Cables rise through the middle of a robot's base, where a greased gear spins round them. This part keeps grease and cables apart. Heights are from the floor of its seat.
- Seat in the cast base: 68 H7, 10 mm deep, with a 60 mm opening in its floor.
- Through it pass lines of 18, 17, 12 and 8 mm, which twist by 175° either way.
- Round it: a reducer of 72 mm bore and a gear of 71 mm bore, which turns at up to 1,050 rpm and must not touch it.
- A lip seal for a 68 mm shaft, at 131 to 139 mm, turns round it at up to 172°/s.
- The upper end takes a rubber grommet made for a 60 mm hole.
- It carries no load but the cables' rubbing. 300 a year.

Seat and seal both ask for 68 mm, so one plain outside diameter serves both, and the tube is turned from hollow C45 bar. It measures 68.09 mm. The 0.09 mm of interference holds it in the base, with retaining compound to close the joint against grease.

The grommet sets the bore at 60 mm, which leaves a 4 mm wall. The four lines fill about a quarter of that bore, so they have room to twist. Outside, about 1.5 mm stays free to the spinning gear.

The tube is 142 mm long and ends 3 mm above the seal, so the lip runs on a full cylinder. Turning alone won't do there, as its spiral marks can carry grease past the lip: the seal's track, from 130 mm up to the taper, is plunge-ground to Ra 0.2 to 0.8. Both ends are chamfered inside, so that neither chafes a cable, and the lower one outside too, where it enters the press fit. The upper end has to open the seal's lip, which measures some 66 to 67 mm when free. A 0.5 mm chamfer would narrow the end only to 67.1 mm, and its edge could cut the lip. So the upper end tapers outside to 64 mm, at 30° to the axis over the last 3.5 mm, with its edges rounded to 0.5 mm. That leaves 1.5 mm of wall at the end, and the lip, near the seal's lower face, stays on the full diameter. The grommet goes in from above, and only once the seal has passed: its rim is 66 mm across, and would meet the lip before the taper does.

The model, in build123d:

```python
"""J1 cable tube."""

import math
from collections import namedtuple
from build123d import *

LEAD_IN = 0.5
PITCH = {3: 0.5, 4: 0.7, 5: 0.8, 6: 1, 8: 1.25, 10: 1.5, 12: 1.75, 14: 2, 16: 2}
WAYS = {"+X": (1, 0, 0), "-X": (-1, 0, 0), "+Y": (0, 1, 0), "-Y": (0, -1, 0), "+Z": (0, 0, 1), "-Z": (0, 0, -1)}
CUT, CENTRE = Mode.SUBTRACT, (0, 0)
Holes = namedtuple("Holes", "way face places d depth thread reamed blind fine", defaults=(0, False, False, 0))


def pitch_of(h):
    return h.fine or PITCH[h.d]


def point(axis, level, place=CENTRE):
    u, v = place
    return Vector({"X": (level, u, v), "Y": (u, level, v), "Z": (u, v, level)}[axis[-1]])


def across(axis, level):
    return {"X": Plane.YZ.offset(level), "Y": Plane.XZ.offset(-level), "Z": Plane.XY.offset(level)}[axis[-1]]


def facing(way, level, place=CENTRE, turn=0):
    """The place of a piece whose own z points along `way`."""
    return Plane(point(way, level, place), across(way, 0).x_dir, WAYS[way]).location * Rot(0, 0, turn)


def sign(way):
    return 1 if way[0] == "+" else -1


def tangents(circles):
    """The outward normal of the line from each circle (u, v, r) to the next, anticlockwise; r < 0 is a hollow."""
    normals = []
    for (u, v, r), (u2, v2, r2) in zip(circles, circles[1:] + circles[:1]):
        a = math.atan2(v2 - v, u2 - u) - math.acos((r - r2) / math.hypot(u2 - u, v2 - v))
        normals.append(Vector(math.cos(a), math.sin(a)))
    return normals


def outline(circles, inset=0.0):
    """Arcs and tangent lines round these circles, drawn `inset` further in."""
    if len(circles) == 1:
        return Wire.make_circle(circles[0][2] - inset, Plane(circles[0][:2]))
    normals, arcs = tangents(circles), []
    for (u, v, r), a, b in zip(circles, normals[-1:] + normals, normals):
        turn = math.copysign(1, r)
        middle = Vector(b.Y - a.Y, a.X - b.X).normalized() * turn
        left = turn * max(turn * (r - inset), 1)
        centre = Vector(u, v) + middle * ((r - inset - left) / max(middle.dot(a), 0.2))
        arcs.append([centre + n * left for n in (a, middle, b)])
    return Wire([e for arc, after in zip(arcs, arcs[1:] + arcs[:1]) for e in (Edge.make_three_point_arc(*arc), Edge.make_line(arc[2], after[0]))])


def prism(axis, circles, a, b, inset=0.0):
    return Solid.extrude(across(axis, a) * Face(outline(circles, inset)), point(axis, b - a))


def turned(profile, axis="Z", place=CENTRE):
    """A profile of (diameter, level) revolved about an axis."""
    section = Face(Wire.make_polygon([(d / 2, 0, h) for d, h in profile]))
    return facing("+" + axis[-1], 0, place) * Solid.revolve(section, 360, Axis.Z)


def cutter(f, place):
    if isinstance(f, Holes):
        core = f.d - pitch_of(f) if 0 < f.thread < f.depth else f.d
        step = [(f.d, -f.thread), (core, -f.thread)] if core < f.d else []
        return facing(f.way, f.face, place) * turned([(0, 0), (f.d, 0), *step, (core, -f.depth), (0, -f.depth)])
    if isinstance(f.size, list):
        return prism(f.way, f.size, f.floor, f.floor + sign(f.way) * f.height)
    mouth = [(f.size, f.height - LEAD_IN), (f.size + 2 * LEAD_IN, f.height)] if f.fit else [(f.size, f.height)]
    return facing(f.way, f.floor, place) * turned([(0, 0), (f.size, 0), *mouth, (0, f.height)])


def machine(*features, frame=Location()):
    """Takes seats and holes out of the part that is being built."""
    for f in features:
        add([frame * cutter(f, place) for place in f.places], mode=CUT)


DECK_TOP = 118
J1_TUBE_D = 68
GEAR_ROOF = 226
GEAR_BEARING, J1_SEAL = (80, 100, 10), (J1_TUBE_D, 85, 8)  # 6816
J1_SEAL_Z = GEAR_ROOF + GEAR_BEARING[2] + 1
TUBE_PRESS = 0.09
J1_TUBE_Z, J1_TUBE_BORE = (DECK_TOP - 12, J1_SEAL_Z + J1_SEAL[2] + 3), 60


def sleeve_profile(bore, outside, length):
    return [(bore + 1, 0), (outside - 1, 0), (outside, LEAD_IN), (outside, length - LEAD_IN), (outside - 1, length), (bore + 1, length), (bore, length - LEAD_IN), (bore, LEAD_IN)]


def make_turned(profile, *features):
    with BuildPart() as part:
        with BuildSketch(Plane.XZ):
            Polygon(*[(d / 2, z) for d, z in profile], align=None)
        revolve(axis=Axis.Z)
        if features:
            machine(*features)
    return part.part


SEAL_TAPER = (64, 3.5, 0.5)  # it opens the seal's lip: the upper end's diameter, the taper's length, the radius of its edges
J1_TUBE = sleeve_profile(J1_TUBE_BORE, J1_TUBE_D + TUBE_PRESS, J1_TUBE_Z[1] - J1_TUBE_Z[0])
# The taper takes the place of the upper end's outer chamfer
J1_TUBE[3:5] = [(J1_TUBE_D + TUBE_PRESS, J1_TUBE_Z[1] - J1_TUBE_Z[0] - SEAL_TAPER[1]), (SEAL_TAPER[0], J1_TUBE_Z[1] - J1_TUBE_Z[0])]


def make_j1_tube():
    """The seal's track, from 130 mm up to the taper, is plunge-ground to Ra 0.2 to 0.8."""
    with BuildPart() as tube:
        add(make_turned(J1_TUBE))
        taper = tube.faces().filter_by(GeomType.CONE).sort_by(SortBy.AREA)[-1]
        fillet(taper.edges().filter_by(GeomType.CIRCLE), SEAL_TAPER[2])
    return tube.part


result = make_j1_tube()
```
